- Lines up a heavy machine attachment with the T-slot of a milling machine's table.
- Above: a keyway in the attachment's foot, 14 mm wide and 5 mm deep, with an M5 thread, 9 mm deep, in its floor.
- Measured from that thread along the keyway: the straight sides end 10 mm away on one side, where the keyway rounds off; an M12 bolt stands 19 mm away on the other.
- Below: the machine's slot, 14 mm wide.
- Two are used, 228 mm apart. A cutting torque of 60 N m puts about 260 N sideways on each.
- Coolant and chips; it comes off when the attachment moves to another machine.
- 1,200 a year.

A plain block does this, so I mill it from C45 and blacken it. It is 13.98 mm wide, which slides into both 14 mm grooves with 0.02 mm to spare.

The length is 20 mm. That is the most a square-ended key can have, centred on its screw, before its corners meet the rounded end of the keyway, and it stays 3 mm clear of the M12 bolt. The height is 9 mm: 5 mm fills the keyway and 4 mm reaches into the machine's slot.

One M5 screw holds it. The 9 mm counterbore is 5.5 mm deep, so the 5 mm head stays 0.5 mm below the surface. An M5 × 10 screw then has 6.5 mm of thread in the foot. The screw only retains the key; the groove walls take the 260 N.

The model, in CadQuery:

```python
"""Locating key, drawn upside down: z = 0 lies on the keyway's floor, and the counterbored face looks down into the machine's slot."""

import cadquery as cq

CLEAR = {4: 4.5, 5: 5.5, 6: 6.6, 8: 9, 10: 11, 12: 13}
KEY_W = 14
KEY_L = 20
KEY_H = 9

result = (
    cq.Workplane("XY")
    .box(KEY_W - 0.02, KEY_L, KEY_H, centered=(True, True, False))
    .faces(">Z")
    .workplane()
    .cboreHole(CLEAR[5], 9, 5.5)
)
```
